Two conductors share out a drone battery's current to four motor controllers, one for plus and one for minus. A single design should do for both.

Levels are measured upward from the frame's mid-height, on the bar's own centre line:
- Battery feed: a flat tail 16 mm wide with a clearance hole for M6, at +25.
- Cable lugs for M5, 8.6 mm wide, two stacked on a screw. The plus bar takes them at +13 and -7, the minus bar at +3 and -17.
- Current: 155 A in the hover, 435 A at peak.
- The bar lies flat on an insulating carrier with clearance holes behind every screw. Insulating walls stand 18 mm apart on either side.
- Screws are reached from the front only.
- Damp air; vibration.
- 4,000 a year.

With access from one side only, the bar itself has to be the nut. It is 6 mm thick, which gives seven turns of M5 thread and six of M6.

At 16 mm wide it fits between the walls with 1 mm to spare a side and matches the battery's tail. The full section is 96 mm2, or 4.5 A/mm2 at 435 A. Across an M5 hole 66 mm2 remain, which makes 6.6 A/mm2 at the peak and 2.3 in the hover. The whole 54 mm length has about 10 microohms, so even the peak heats it by less than 2 W. Aluminium would need more section and gives poorer screwed contacts.

All four lug holes are tapped in every bar, and each pole uses two of them. That makes plus and minus the same piece for two extra holes.

It is sawn from standard flat bar, drilled, tapped and tumbled. Tin plating keeps the contact faces from tarnishing in damp air.

CAD program (build123d, mm):

```python
"""Bus bar. y is up, from the frame's mid-height; the back lies on the carrier at z = 0."""

import math
from typing import NamedTuple
from build123d import *

DRAFT = 1.5  # mouldings and die castings
BAR_W = 16
BAR_T = 6
BAR_ENDS = (-23, 31)
LUG_PITCH = 10
LUG_LEVELS = {key: 13 - k * LUG_PITCH for k, key in enumerate(((-1, 1), (-1, -1), (1, 1), (1, -1)))}  # by the drone's front (-1) or rear (1) motors, and pole (1 is plus)
FEED_LEVEL = 25


def tan(degrees):
    return math.tan(math.radians(degrees))


def rect(x0, x1, y0, y1):
    return [(x0, y0), (x1, y0), (x1, y1), (x0, y1)]


def outline(points, z=0, r=0, inset=0):
    """A closed wire through points (x, y) or (x, y, radius), moved inward by inset, its corners rounded."""
    corners = [Vector(p[0], p[1], z) for p in points]
    hand = math.copysign(1, sum(a.cross(b).Z for a, b in zip(corners, corners[1:] + corners[:1])))
    ends, arcs = [], []
    for k, corner in enumerate(corners):
        come, go = (corner - corners[k - 1]).normalized(), (corners[(k + 1) % len(corners)] - corner).normalized()
        turn = math.atan2(come.cross(go).Z, come.dot(go))
        left = Vector(0, 0, 1).cross(come + go).normalized()
        corner += left * (hand * inset / math.cos(turn / 2))
        radius = points[k][2] if len(points[k]) > 2 else r
        radius = radius and max(radius - inset * hand * math.copysign(1, turn), 0.5)
        reach = radius * abs(math.tan(turn / 2))
        ends.append((corner - come * reach, corner + go * reach))
        crown = corner + left * math.copysign(radius / math.cos(turn / 2) - radius, turn)
        arcs.append([Edge.make_three_point_arc(ends[-1][0], crown, ends[-1][1])] if radius else [])
    return Wire([edge for k in range(len(corners)) for edge in (*arcs[k], Edge.make_line(ends[k][1], ends[(k + 1) % len(corners)][0]))])


def stepped(points, levels, r=0, inset=0):
    """One outline lofted through levels (z, inset there)."""
    return Solid.make_loft([outline(points, z, r, inset + more) for z, more in levels], ruled=True)


def prism(points, z0, z1, r=0, inset=0, draft=DRAFT):
    """The outline at z0, narrowing toward z1."""
    if not draft:
        return Solid.extrude(Face(outline(points, z0, r, inset)), (0, 0, z1 - z0))
    return stepped(points, [(z0, 0), (z1, tan(draft) * abs(z1 - z0))], r, inset)


def slab(x0, x1, y0, y1, z0, z1, r=0):
    return prism(rect(x0, x1, y0, y1), z0, z1, r, draft=0)


def spun(profile, at=(0, 0)):
    """A profile of (radius, z) or (radius, z, fillet) revolved about an upright axis."""
    return Solid.revolve(Face(outline(profile)).moved(Pos(*at) * Rot(90, 0, 0)), 360, Axis((*at, 0), (0, 0, 1)))


def join(*solids):
    add(list(solids))


def cut(*solids):
    add(list(solids), mode=Mode.SUBTRACT)


class Drilled(NamedTuple):
    """A drilled hole: depth is to the full diameter, thread the tapped depth."""
    at: tuple
    along: tuple
    d: float
    depth: float
    tap: float = 0
    thread: float = 0
    sink: float = 0
    ream: float = 0
    pitch: float = 0


DOWN = (0, 0, -1)
TAP_DRILL = {3: 2.5, 4: 3.3, 5: 4.2, 6: 5, 8: 6.8, 10: 8.5}
PITCH = {3: 0.5, 4: 0.7, 5: 0.8, 6: 1, 8: 1.25, 10: 1.5}


def tapped(at, along, size, thread):
    return Drilled(at, along, TAP_DRILL[size], thread + 2 * PITCH[size], size, thread)


def drill(holes):
    for h in holes:
        r, mouth = (h.ream or h.d) / 2, (h.tap or h.ream or h.d) / 2
        wall = [(h.sink / 2, -0.5), (h.sink / 2, 0), (mouth, h.sink / 2 - mouth)] if h.sink else [(mouth, -0.5)]
        wall += [(mouth, h.thread), (r, h.thread)] if h.tap else []
        cut(Plane(h.at, z_dir=h.along) * spun([(0, -0.5), *wall, (r, h.depth), (0, h.depth + r / tan(59))]))


BAR_HOLES = [*(tapped((0, y, BAR_T), DOWN, 5, BAR_T + 2) for y in LUG_LEVELS.values()), tapped((0, FEED_LEVEL, BAR_T), DOWN, 6, BAR_T + 2)]

with BuildPart() as bar:
    join(slab(-BAR_W / 2, BAR_W / 2, *BAR_ENDS, 0, BAR_T))
    drill(BAR_HOLES)

result = bar.part
```
